Under a machine's base, a small drive belt and its two pulleys run in an open pocket that has to be closed against fingers and dirt. With the driven screw's axis as origin and x towards the motor 77.5 mm away, the base has a recess 4 mm deep round the pocket: radius 21 at the origin, widening to 66 mm across at x = 38 and ending in radius 33 about the motor. The pocket itself is 18 in radius at the origin and 22 at the motor, M3 threads lie at (40, ±27) and (92, ±23), and the screw's turning end stands 2 mm above the recess's floor. Nothing may project below the base, which may be set down on a bench; 300 a year.

A flat sheet is all this needs. I cut it by laser from 1.5 mm 304 and tumble it to take the burr off. It follows the recess with 0.5 mm of play all round, so it drops in without fitting.

In the 4 mm recess the sheet's outer face lies 2.5 mm inside the base. A button head of 1.65 mm therefore stays 0.85 mm clear of the bench, and no countersinks are needed. The inner face is flat, which keeps the whole 2 mm to the turning screw.

All four 3.4 mm holes are at the wide end, where the ledge has room for threads. Round the screw the ledge is only 3 mm wide, so the narrow end just lies against it and the sheet's stiffness keeps it there.

The part in FreeCAD (millimetres):

```python
"""Belt cover."""

import math
import FreeCAD as App
import Part
from FreeCAD import Vector

LIFT_CENTRES = 77.5
SHEET_T = 1.5
CLEARANCE = {2: 2.4, 2.5: 2.9, 3: 3.4, 4: 4.5, 5: 5.5, 6: 6.6, 8: 9}


def polar(r, angle, about=(0, 0)):
    return about[0] + r * math.cos(math.radians(angle)), about[1] + r * math.sin(math.radians(angle))


COVER_BOLTS = [(x, s * y) for x, y in ((40, 27), (92, 23)) for s in (-1, 1)]


def belt_cover_plan(play):
    r0, r1, length = 21 - play, 33 - play, 38
    angle = 90 - math.degrees(math.asin((r0 - r1) / length))
    a, b = polar(r0, angle), polar(r1, angle, (length, 0))
    m = polar(r1, (angle + 90) / 2, (length, 0))

    a_top, a_low = Vector(a[0], a[1], 0), Vector(a[0], -a[1], 0)
    b_top, b_low = Vector(b[0], b[1], 0), Vector(b[0], -b[1], 0)
    c_top, c_low = Vector(length, r1, 0), Vector(length, -r1, 0)
    d_top, d_low = Vector(LIFT_CENTRES, r1, 0), Vector(LIFT_CENTRES, -r1, 0)

    outline = [
        Part.Arc(a_top, Vector(-r0, 0, 0), a_low),
        Part.LineSegment(a_low, b_low),
        Part.Arc(b_low, Vector(m[0], -m[1], 0), c_low),
        Part.LineSegment(c_low, d_low),
        Part.Arc(d_low, Vector(LIFT_CENTRES + r1, 0, 0), d_top),
        Part.LineSegment(d_top, c_top),
        Part.Arc(c_top, Vector(m[0], m[1], 0), b_top),
        Part.LineSegment(b_top, a_top),
    ]
    return Part.Face(Part.Wire([g.toShape() for g in outline]))


cover = belt_cover_plan(0.5).extrude(Vector(0, 0, SHEET_T))
for x, y in COVER_BOLTS:
    cover = cover.cut(Part.makeCylinder(CLEARANCE[3] / 2, SHEET_T + 2, Vector(x, y, -1)))

result = cover
Part.show(result)
```
